The robot's battery is pushed in by hand along a floor plate and must arrive in line with its plug. This part supports and guides it.

Datum: floor z = 0, an upright wall at x = 0, the plug's face at y = 0.

- Battery: 95 mm wide (x), 220 long (y), 7.5 kg, its upright corners rounded to 8 mm, with a handle on its outer end and one side sliding along the wall. Its underside must lie at z = 11 when home.
- It comes in from +y, over a steel plate whose top is at z = 8. That plate swings, and sweeps the floor beyond y = 129.
- The floor is 10 mm aluminium and can be drilled and tapped.
- The battery must not catch on any edge, in or out, with mud on it.
- Changed daily, outdoors, without grease.
- 12 a year.

A heavy case that slides every day, dry and dirty, needs a slippery bed that doesn't corrode. Acetal does that, and a dozen are quickly milled from plate.

The floor is 11 mm high, which sets the plug's height. It is 95.5 mm wide, between the wall and a fence 8 mm wide and 8 mm high, so the battery has 0.5 mm of play. The battery's rounded corners lead it past the fence's square end. The bed ends at y = 125, which leaves 4 mm to the swinging plate.

The battery arrives lower than the floor, on top of that plate. The last 8 mm of the bed therefore slope at 27° and end 7 mm high, 1 mm below the plate's face, so the battery's edge meets a ramp and not a step. Two M5 countersunk screws, set diagonally, hold the bed. Their heads lie 0.5 mm under the sliding surface.

The ramp is this short and steep so that the battery ends up level. A gentler one, 15 mm at 15°, would end the flat at y = 110, right under the middle of the battery, which would lean back onto the swinging plate, 3 mm lower, and its plug end would arrive nearly 3 mm high. With 8 mm of ramp the flat reaches y = 117, 7 mm past the middle, and the battery lies level once home. On the way in it still leans until the last 7 mm, so its outer end must be lifted 3 mm by the handle as the plug goes in.

CAD program (CadQuery, mm):

```python
"""Battery bed."""

import math
import cadquery as cq

CLEAR = {3: 3.4, 4: 4.5, 5: 5.5, 6: 6.6, 8: 9, 10: 11}
SUNK = 2.24  # ISO 10642: head to thread diameter
BED, FENCE, BED_SCREWS, RAMP = (103.5, 125, 11), 8, [(22, 20), (74, 100)], (8, 27)  # ramp: length and angle; it begins 1 under the swinging plate's face, and leaves the flat 7 past the battery's middle


def make_battery_bed():
    """The battery slides on it, between its fence and the wall, and down its ramp onto the swinging plate"""
    ramp_end = BED[2] - RAMP[0] * math.tan(math.radians(RAMP[1]))
    fence = cq.Workplane("XY", origin=(BED[0] - FENCE, 0, 0)).box(
        FENCE, BED[1], BED[2] + FENCE, centered=False
    )
    return (
        cq.Workplane("YZ")
        .polyline([(0, 0), (BED[1], 0), (BED[1], ramp_end), (BED[1] - RAMP[0], BED[2]), (0, BED[2])])
        .close()
        .extrude(BED[0] - FENCE)
        .union(fence)
        .copyWorkplane(cq.Workplane("XY", origin=(0, 0, BED[2])))
        .pushPoints(BED_SCREWS)
        .cskHole(CLEAR[5], 2 * (SUNK * 2.5 + 0.5), 90)
    )


result = make_battery_bed()
```
